We need the backbone of a suction gripper for a take-out robot. Datum: the middle of its upper face, x along it.

Above sits a coupling plate with M6 threads at x = ±25. Below, cross bars 25 wide with an M6 thread in the middle are hung in different layouts: ±200 and ±70 for the usual moulding, others at 0 and ±130. A vacuum distributor, 64 long with one M6 thread, sits on top at x = -130. Grippers not in use hang from a rail by one M6 screw near the end. M6 x 35 screws reach 10 mm into each neighbour.

The heaviest case is 180 N, shared by four bars at ±200 and ±70. It acts downward, or sideways when the gripper is turned upright. Keep it light. Each robot has four grippers, so 1,200 a year.

Every neighbour has an M6 thread, so the spine needs only through holes: nine of 6.6 at 0, ±25, ±70, ±130 and ±200. One drilled length serves all layouts, the distributor, the coupling and the hanging screw.

The hole at 0 has a counterbore from above, 11 across and 6.5 deep. A bar's screw goes in from above, and in a plain hole its head would stand 6 mm up where the coupling plate must lie flat. In the counterbore it lies 0.5 below the face. An M6 x 30 there reaches 11.5 into the bar, whose thread is 13 deep; an M6 x 35 would reach 16.5, too far to clamp.

A bar at -130 takes the distributor's hole. That gripper carries its distributor at +130 instead, and it comes off before the gripper is hung up. With bars at both -130 and +130, the distributor goes to the hole at -200, where it stands 12 past the spine's end.

M6 x 35 with 10 mm of thread leaves 25 for the spine, which sets its height. It is a 25 mm square of 6063-T6 with a clamp groove in two sides, extruded, sawn to 440, drilled and counterbored in a jig, and anodised. The ends stand 20 beyond the outer holes.

Load is light. Each bar takes 45 N, so the section at the coupling screws sees 45 x 175 + 45 x 45 = 9,900 N mm. Through the hole that gives about 5 MPa, downward or sideways, and about 6 MPa at the counterbore. A hollow tube would save some weight, but the screws would crush its walls; the solid web takes their clamping.

CAD program (CadQuery, mm):

```python
"""Gripper spine."""

import cadquery as cq

CLEARANCE = {3: 3.4, 4: 4.5, 5: 5.5, 6: 6.6, 8: 9, 12: 13.5, 16: 17.5}
COUNTERBORE = {4: 8, 5: 10, 6: 11, 8: 15}
BAR_SIDE = 25
SPINE_L, SPINE_HOLES = 440, (-200, -130, -70, -25, 0, 25, 70, 130, 200)
HEAD_SINK = 6.5  # takes the 6 high head of an M6 screw under the coupling plate


def bar(length):
    """A square with a solid web and a clamp groove in its two upright sides."""
    h = BAR_SIDE / 2
    middle = cq.Workplane("XY", origin=(0, 0, -h))
    grooves = (
        middle.pushPoints([(0, -h), (0, h)])
        .box(length, 2 * 4.5, 6)
        .edges("|X")
        .fillet(1)
    )
    return middle.box(length, BAR_SIDE, BAR_SIDE).edges("|X").fillet(1.5).cut(grooves)


spine = (
    bar(SPINE_L)
    .faces(">Z")
    .workplane(origin=(0, 0, 0))
    .pushPoints([(x, 0) for x in SPINE_HOLES])
    .hole(CLEARANCE[6])
    .faces(">Z")
    .workplane(origin=(0, 0, 0))
    .circle(COUNTERBORE[6] / 2)
    .cutBlind(-HEAD_SINK)  # a bar here takes an M6 x 30
)

result = spine
```
